Design the main housing of a prosthetic thumb. Datum: flexion axis, z along the thumb, y to its back, x across; the thumb grips toward -y.

- It swings 60° on a 4.55 mm axle fixed in a boss 21.9 wide. Axle load 240 N. Screw heads outside allow 28 mm overall.
- Opened 3° past its range, it rests on the boss's lobe. With the thumb open, this has radius 2.9 round (7.4, 4.2); it is 14 wide, centred on x = 1.8.
- The thumb tip turns on a second such axle, fixed in this part at (13, 55). The tip's cheeks lie outside, 21.8 apart and flush at 28.
- The motor, 12 x 10, is centred at y = 18.5. Its metal guide, up to 18.6 wide, slides in from the front and hangs on the tip's axle and a 2.5 mm pin at (11.25, 24).
- A rod, 1.5 thick, passes at x = 1.8. Its 2.5 mm pin goes into the middle of the lobe from the side, through this part, with the thumb open. The tip's lever spans x = -6 to 8.
- The drive's lug, 5 wide, and its link to the lever, 1.5 thick, move at x = 0 on the guide's -y side, from z = 27.5 on.
- A rear cover meets z = -11, with M2 screws at (±9.3, 17).

Light, worn all day. 100 a year.

The housing is mostly cavity: motor, guide, rod and lever each need their own way through it. Powder printing makes these without cores or tools, and PA12 is light. The pivots are reamed in one jig so that the axles are parallel.

Two cheeks, 2.8 thick at the axle, straddle the boss with 0.25 clear on each side. Their holes are 4.62, a running fit on the axle, and bear on 2.3 mm each, inside their lead-ins. 240 N over both is about 11.5 MPa.

At the front the body narrows to a nose 21.2 wide, so the tip's cheeks fit outside it and stay flush at 28. There the bore is 4.5, and the axle is pressed in.

The motor and its guide have 0.3 mm of room all round, because axle and pin locate the unit, not the plastic. The rod has a slot of 2.2, and the lever 0.4 at each side.

A block 10 wide between the cheeks meets the lobe and is the open stop. The rear face takes two M2 inserts for the cover.

The part in FreeCAD (millimetres):

```python
"""Thumb body. Holds the thumb's drive unit between two cheeks."""

import math
import FreeCAD as App
import Part
from FreeCAD import Vector

OVERRUN = 3
LINK_PIN = 2.5
LINK_SEAT = LINK_PIN - 0.04
PIVOT_LEAD = 0.3
MOTOR_W = 12
MOTOR_H = 10
GUIDE_Z = 14.5
BARREL_R = 5.9
PLATE_EARS = [(-7.6, -2.5), (7.6, -2.5)]
PLATE_EAR_R = 1.7
M2_INSERT = 3
THUMB_W, THUMB_FORK, THUMB_NOSE = 28, 22.4, 21.2
TIP_AXIS = (13, 55)
THUMB_ANCHOR = (7.4, 4.2)
THUMB_MOTOR = (18.5, 13)
THUMB_REAR = -11
THUMB_ROD_X, ANCHOR_LOBE = 1.8, (14, 2.9)  # the rod's plane; width and radius of the carrier's lobe, which is centred on it
THUMB_STOP_W = 10  # of the body's stop on the carrier's lobe
GUIDE_AXLE, GUIDE_DOWEL = (TIP_AXIS[0] - THUMB_MOTOR[0], TIP_AXIS[1] - THUMB_MOTOR[1]), (-7.25, 11)
GUIDE_EYE = 3.8
GUIDE_ROOM = 0.3
LEVER_X = (-6, 8)
AXLE_D = 4.5
CHEEK_HOLE = AXLE_D + 0.12
COVER_SCREWS = [(-9.3, 17), (9.3, 17)]
COVER_T = 4.5
THUMB_HULL = [(THUMB_REAR - COVER_T, -13, 13, -14, 25.8, (3.2, 6), 8), (0, -14, 14, -14, 26.3, (3.2, 6), 8), (14, -14, 14, -14, 26.3, (3, 6), 8),
              (32, -13.2, 13.2, -14, 26.3, (2.8, 6), 8), (48, -12, 12, -14, 26, (2.8, 6), 8), (66, -11.5, 11.5, -14, 25.5, (3, 6), 8)]
THUMB_HUMP = [(9, -11, 11, -2, 22, 2.3, 10), (26, -10.6, 10.6, -1, 22, 2.3, 10), (50, -9.6, 9.6, 4.5, 22, 2.6, 11)]
XZ = App.Placement(Vector(0, 0, 0), App.Rotation(Vector(1, 0, 0), 90))  # normal -y
YZ = App.Placement(Vector(0, 0, 0), App.Rotation(Vector(1, 1, 1), 120))  # normal +x
X = Vector(1, 0, 0)
Z = Vector(0, 0, 1)


def spline(points, first, last):
    """A cubic spline through the points at parameters 0, 1, 2..., with these derivatives at its ends."""
    count = len(points)
    a, b = points[0] + first * (1 / 3), points[-1] - last * (1 / 3)
    poles = [p * 6 for p in points[1:-1]]
    poles[0] = poles[0] - a * 1.5
    poles[-1] = poles[-1] - b * 1.5
    diagonal = [3.5] + [4.0] * (count - 4) + [3.5]
    for k in range(1, len(poles)):
        diagonal[k] -= 1 / diagonal[k - 1]
        poles[k] = poles[k] - poles[k - 1] * (1 / diagonal[k - 1])
    poles[-1] = poles[-1] * (1 / diagonal[-1])
    for k in range(len(poles) - 2, -1, -1):
        poles[k] = (poles[k] - poles[k + 1]) * (1 / diagonal[k])
    curve = Part.BSplineCurve()
    curve.buildFromPolesMultsKnots([points[0], a, *poles, b, points[-1]], [4] + [1] * (count - 2) + [4], [float(k) for k in range(count)], False, 3)
    return curve.toShape()


def section(z, x0, x1, y0, y1, n, mid):
    """The outline across Z at z: x0 to x1 wide at height mid, y0 to y1 high. n: 2 an ellipse, 3 full, 6 nearly square; (above, below)."""
    x, half, edges = (x0 + x1) / 2, (x1 - x0) / 2, []
    for high, power in zip((y1 - mid, y0 - mid), n):
        turns = [k * math.pi / 400 for k in range(401)]
        rise = [abs(math.sin(t)) ** (2 / power) if 0 < k < 400 else 0 for k, t in enumerate(turns)]
        fine = [Vector(x + half * math.copysign(abs(math.cos(t)) ** (2 / power), math.cos(t)), mid + high * r, z) for t, r in zip(turns, rise)]
        run = [0]
        for a, b in zip(fine, fine[1:]):
            run.append(run[-1] + (b - a).Length)
        points, i = [fine[0]], 0
        for k in range(1, 12):
            s = run[-1] * k / 12
            while run[i + 1] <= s:
                i += 1
            points.append(fine[i] + (fine[i + 1] - fine[i]) * ((s - run[i]) / (run[i + 1] - run[i])))
        points.append(fine[-1])
        way = Vector(0, math.copysign(run[-1] / 12, high), 0)
        edges.append(spline(points, way, way * -1))
    return Part.Wire(edges)


def even(rows):
    """Rows at even steps, on curves that pass through the given ones and never overshoot them: a loft through uneven sections bulges."""
    flat = [(*r[:5], *(r[5] if isinstance(r[5], tuple) else (r[5], r[5])), r[6]) for r in rows]
    steps = [math.hypot(b[0] - a[0], max(abs(v - u) for u, v in zip(a[1:5], b[1:5]))) for a, b in zip(flat, flat[1:])]
    rates = [[(v - u) / h for u, v in zip(a, b)] for a, b, h in zip(flat, flat[1:], steps)]
    slopes = [rates[0], *([2 * p * q / (p + q) if p * q > 0 else 0 for p, q in zip(a, b)] for a, b in zip(rates, rates[1:])), rates[-1]]
    out, count = [], 24
    for i in range(count):
        s, k = i * sum(steps) / (count - 1), 0
        while k < len(steps) - 1 and s > steps[k]:
            s, k = s - steps[k], k + 1
        t, h = s / steps[k], steps[k]
        r = [(1 + 2 * t) * (1 - t) ** 2 * a + t * (1 - t) ** 2 * h * p + t * t * (3 - 2 * t) * b + t * t * (t - 1) * h * q for a, b, p, q in zip(flat[k], flat[k + 1], slopes[k], slopes[k + 1])]
        out.append((*r[:5], (r[5], r[6]), r[7]))
    return out


def limb(rows):
    """A lofted body along z, through rows (z, x0, x1, y0, y1, n, mid)."""
    return Part.makeLoft([section(*r) for r in even(rows)], True, False, False, 8)


def plus(a, b):
    return (a[0] + b[0], a[1] + b[1])


def polar(radius, angle):
    """(y, z) at that angle from z toward y."""
    return (radius * math.sin(math.radians(angle)), radius * math.cos(math.radians(angle)))


def polygon(*corners):
    points = [Vector(a, b, 0) for a, b in corners]
    return Part.Face(Part.makePolygon(points + points[:1]))


def prism(plane, outline, start, end):
    """An outline, extruded between two offsets of its plane."""
    solid = outline.translated(Vector(0, 0, start)).extrude(Vector(0, 0, end - start))
    return solid.transformed(plane.toMatrix())


def block(xs, ys, zs):
    """A box between these limits."""
    return Part.makeBox(*(abs(b - a) for a, b in (xs, ys, zs)), Vector(min(xs), min(ys), min(zs)))


def rod(point, way, diameter, length):
    return Part.makeCylinder(diameter / 2, length, Vector(*point), way)


def across(yz, diameter, x0=-50, x1=50):
    """A cylinder along x."""
    return rod((x0, *yz), X, diameter, x1 - x0)


def pivot(yz, diameter, width):
    """A bore along x through that width, with a lead-in at each face."""
    mouth = [(0, width / 2 + 1), (diameter + 2 * PIVOT_LEAD, width / 2 + 1), (diameter + 2 * PIVOT_LEAD, width / 2), (diameter, width / 2 - PIVOT_LEAD)]
    profile = mouth + [(d, -x) for d, x in mouth[::-1]]
    points = [Vector(x, yz[0] + d / 2, yz[1]) for d, x in profile]
    return Part.Face(Part.makePolygon(points + points[:1])).revolve(Vector(0, *yz), X, 360)


def hull(*discs):
    """The outline round some discs, each (centre, radius), given counter-clockwise."""
    def rim(disc, angle):
        (u, v), r = disc
        return Vector(u + r * math.cos(angle), v + r * math.sin(angle), 0)

    following = discs[1:] + discs[:1]
    outs = [math.atan2(b[1] - a[1], b[0] - a[0]) - math.acos((ra - rb) / math.dist(a, b)) for (a, ra), (b, rb) in zip(discs, following)]
    edges = []
    for k, (disc, after) in enumerate(zip(discs, following)):
        start = outs[k - 1]
        turn = (outs[k] - start) % (2 * math.pi)
        edges.append(Part.Arc(rim(disc, start), rim(disc, start + turn / 2), rim(disc, outs[k])).toShape())
        edges.append(Part.LineSegment(rim(disc, outs[k]), rim(after, outs[k])).toShape())
    return Part.Face(Part.Wire(edges))


def guide_outline(grow=0):
    """The thumb guide from its end: a barrel on two legs, with its ears."""
    feet = [((s * (BARREL_R - 1), GUIDE_AXLE[0] - GUIDE_EYE + 1), 1 + grow) for s in (-1, 1)]
    left, right = ((at, PLATE_EAR_R + grow) for at in PLATE_EARS)
    return hull(((0, 0), BARREL_R + grow), left, *feet, right)


(y, z), nose = THUMB_MOTOR, THUMB_NOSE / 2
trough = prism(XZ, polygon((-THUMB_FORK / 2, -20), (THUMB_FORK / 2, -20), (THUMB_FORK / 2, 10), (9.6, 45), (-9.6, 45), (-THUMB_FORK / 2, 10)), -7, 20)
trough = trough.cut(limb(THUMB_HUMP))
trough = trough.fuse(block((-THUMB_FORK / 2, THUMB_FORK / 2), (0, 11.9), (-20, 9))).removeSplitter()

side = prism(YZ, hull(((0, 0), 6.5), (TIP_AXIS, 8)), -20, 20)
side = side.fuse(prism(YZ, polygon((-4, -5), (10, THUMB_REAR), (30, THUMB_REAR), (30, 44), (23.5, 52), (TIP_AXIS[0] + 6.5, TIP_AXIS[1] + 4.6), TIP_AXIS, (2, 40), (-5.8, 8), (-6.4, 0)), -20, 20)).removeSplitter()
part = limb(THUMB_HULL).common(side).cut(trough)
_, opened = polar(math.hypot(*THUMB_ANCHOR), math.degrees(math.atan2(*THUMB_ANCHOR)) - OVERRUN)
part = part.fuse(block((-THUMB_STOP_W / 2, THUMB_STOP_W / 2), (4.5, 10), (opened + ANCHOR_LOBE[1], 10))).removeSplitter()  # meets the carrier's lobe when the thumb is 3° past open

cuts = []
for s in (-1, 1):  # the tip's cheeks lie outside
    cuts.append(prism(YZ, hull((TIP_AXIS, 9.3), (plus(TIP_AXIS, (0, 9)), 12), (plus(TIP_AXIS, (-13, -7)), 5)), s * nose, s * (nose + 5)))
# way of the motor, and of its guide
cuts.append(block((-MOTOR_W / 2 - GUIDE_ROOM, MOTOR_W / 2 + GUIDE_ROOM), (y - MOTOR_H / 2 - GUIDE_ROOM, y + MOTOR_H / 2 + GUIDE_ROOM), (THUMB_REAR, THUMB_REAR + 80)))
cuts.append(guide_outline(GUIDE_ROOM).translated(Vector(0, y, z - 2)).extrude(Z * 60))
cuts.append(block((THUMB_ROD_X - 1.1, THUMB_ROD_X + 1.1), (-10, 11), (0, 70)))  # rod
cuts.append(block((-2.7, THUMB_ROD_X + 1.1), (-10, y), (z + GUIDE_Z - GUIDE_ROOM, 70)))  # lug and link
cuts.append(prism(YZ, polygon((-10, 45), (9.6, 46.5), (9.6, 56), (18, 70), (-10, 70)), LEVER_X[0] - 0.4, LEVER_X[1] + 0.4))  # the tip's lever
cuts += [pivot((0, 0), CHEEK_HOLE, THUMB_W - 0.4), pivot(TIP_AXIS, AXLE_D, THUMB_NOSE), across(THUMB_ANCHOR, LINK_PIN + 0.6)]
cuts.append(across(plus(THUMB_MOTOR, GUIDE_DOWEL), LINK_SEAT))
cuts += [rod((*at, THUMB_REAR), Z, M2_INSERT, 5.5) for at in COVER_SCREWS]
for tool in cuts:
    part = part.cut(tool)

result = part.removeSplitter()
Part.show(result)
```
